Please design the carrier for the safety scanner in a tow tractor's bumper; 300 a year. It is tilted to level the scanner, then clamped.

Use the scanner's middle plane, the floor and the bumper's mounting plate as datums. The scanner weighs 1.2 kg, is 102 mm wide, and has its flat back 70 mm in front of the plate. That back has four M5 threads, 36 mm to either side of the middle, at 221 and 256 mm.

Two brackets stand with their inner faces 120 mm apart; until their screws in the plate are tightened, each can shift 1 mm to either side. Their M5 screws come from outside at 215 mm height: a pivot 51 mm in front of the plate and a lock screw 21 mm in front, which runs in an upright slot in the bracket. There is no room for nuts. The carrier pitches ±3° about the pivot and must not touch the plate.

Stay between 187 and 300 mm, so that the scan below is free. Floor joints shake it at 3 g. Indoors.

The scanner's back and the two brackets make three sides of a box, so the cradle is a U: one strip of S235, laser-cut and folded twice.

The screws from the brackets find no nuts, so the sides are tapped M5. That sets the sheet at 5 mm, one diameter of thread. The load is slight: at 3 g the scanner pulls with 35 N.

The U is 120 mm wide outside and fits between the brackets, whose 1 mm of shift takes up its folding tolerance. Its web has four 5.5 mm holes for the scanner's screws. They are put in from inside the U, before the cradle is hung, and their heads clear the 5 mm bends.

It stands from 200 to 268 mm, which covers both rows of scanner screws and the pivot and stays above the scan. The sides end 11 mm in front of the plate. A 3° pitch brings their upper corners about 3 mm nearer, so 8 mm remain.

The part in OpenSCAD (millimetres):

```openscad
// Scanner cradle.
//
// x from the scanner's middle plane, y to the rear, z up from the floor; the mounting plate's front face is at y = -226.

$fn = 96;
eps = 0.01;

SIDES = [-1, 1];
CLEARANCE_M5 = 5.5;
SCANNER_Y = -296;
SCANNER_HOLES = [for (s = SIDES, z = [221, 256]) [s * 36, z]];
CRADLE_T = 5;
CRADLE_HALF = 60;
CRADLE_END = -237;
CRADLE_Z = [200, 268];
PITCH_Y = [-277, -247];
PITCH_Z = 215;
PITCH_D = 5;
BEND_R = CRADLE_T;  // inside radius

// A outline open to the rear, with its two front corners rounded.
module u_outline(half, front, end, r) {
    hull() {
        for (s = SIDES)
            translate([s * (half - r), front + r])
                circle(r);
        translate([-half, end - 1])
            square([2 * half, 1]);
    }
}

// The section of the bent sheet.
module bent() {
    difference() {
        u_outline(CRADLE_HALF, SCANNER_Y, CRADLE_END, BEND_R + CRADLE_T);
        u_outline(CRADLE_HALF - CRADLE_T, SCANNER_Y + CRADLE_T, CRADLE_END + eps, BEND_R);
    }
}

module scanner_holes() {
    for (p = SCANNER_HOLES)
        translate([p[0], SCANNER_Y - eps, p[1]])
            rotate([-90, 0, 0])
                cylinder(d = CLEARANCE_M5, h = CRADLE_T + 1);
}

// Holes in both side faces, drilled from the outside.
module pitch_holes() {
    for (s = SIDES, y = PITCH_Y)
        translate([s * (CRADLE_HALF + eps), y, PITCH_Z])
            rotate([0, -s * 90, 0])
                cylinder(d = PITCH_D, h = CRADLE_T + 1);
}

module scanner_cradle() {
    difference() {
        translate([0, 0, CRADLE_Z[0]])
            linear_extrude(CRADLE_Z[1] - CRADLE_Z[0])
                bent();
        scanner_holes();
        pitch_holes();
    }
}

scanner_cradle();
```
